- Closes the lower rear of the left housing on a water-cooled laser cutter, and carries the cooling connections.
- Two separate loops, each with one inlet and one outlet. Every fitting has an M14 x 1.5 body, a 17 mm hexagon outside and a 19 mm nut inside, and suits a thin panel.
- Positions from the machine's middle (x, left negative), front (y) and floor (z).
- Area to close: x = -890 to -1205, z = 295 to 890, outer face at y = 1790.
- Behind it, touching its inner face at y = 1788.5: a sill at z = 295 to 335, a beam at z = 838 to 878 that ends at x = -1130, and the side wall's edge.
- Load: the pull of hoses, and a spanner on the fittings.
- Volume: 300 a year.

This is a flat closing plate that must resist a spanner. The 1.5 mm between the inner and outer faces sets the sheet. I laser-cut it from DC01, 315 x 595 mm, and weld it to sill, beam and side wall. Those hold it at top, bottom and outer edge, so it needs no folds.

Four 14.2 mm holes take the M14 fittings. They form a 100 mm square, at x = -980 and -1080, z = 700 and 800. One column serves one loop, which makes a wrong connection less likely, and 100 mm leaves a hand and a spanner room between hoses.

The upper row stays under the beam: a 19 mm nut reaches 11 mm above its centre, to z = 811, and the beam starts at 838. Powder coating after welding protects the plate from drips.

The model, in build123d:

```python
"""Water plate. x and z are the machine's; y = 0 is the outer face, at 1790 in the machine, and the sheet lies toward -y, the front."""

from build123d import *

HALF_W = 1205
BASE = 295
SIDE_IN = 890
SKIN = 1.5
COVER_FOOT = 890
PORT_HOLE = 14.2
WATER_X, WATER_Z = (980, 1080), (700, 800)  # one loop each; in, out


def outline(*corners):
    """A sketch through corners (u, v); a third number rounds that corner."""
    with BuildSketch() as sketch:
        Polygon(*[c[:2] for c in corners], align=None)
        for c in corners:
            if len(c) > 2:
                fillet(sketch.vertices().sort_by_distance((c[0], c[1], 0))[0], c[2])
    return sketch.sketch


def holes(points, d):
    """Round holes in a sketch."""
    with Locations(*points):
        Circle(d / 2, mode=Mode.SUBTRACT)


with BuildPart() as plate:
    with BuildSketch(Plane.XZ):
        add(outline((-HALF_W, BASE), (-SIDE_IN, BASE), (-SIDE_IN, COVER_FOOT), (-HALF_W, COVER_FOOT)))
        holes([(-x, z) for x in WATER_X for z in WATER_Z], PORT_HOLE)
    extrude(amount=SKIN)

result = plate.part
```
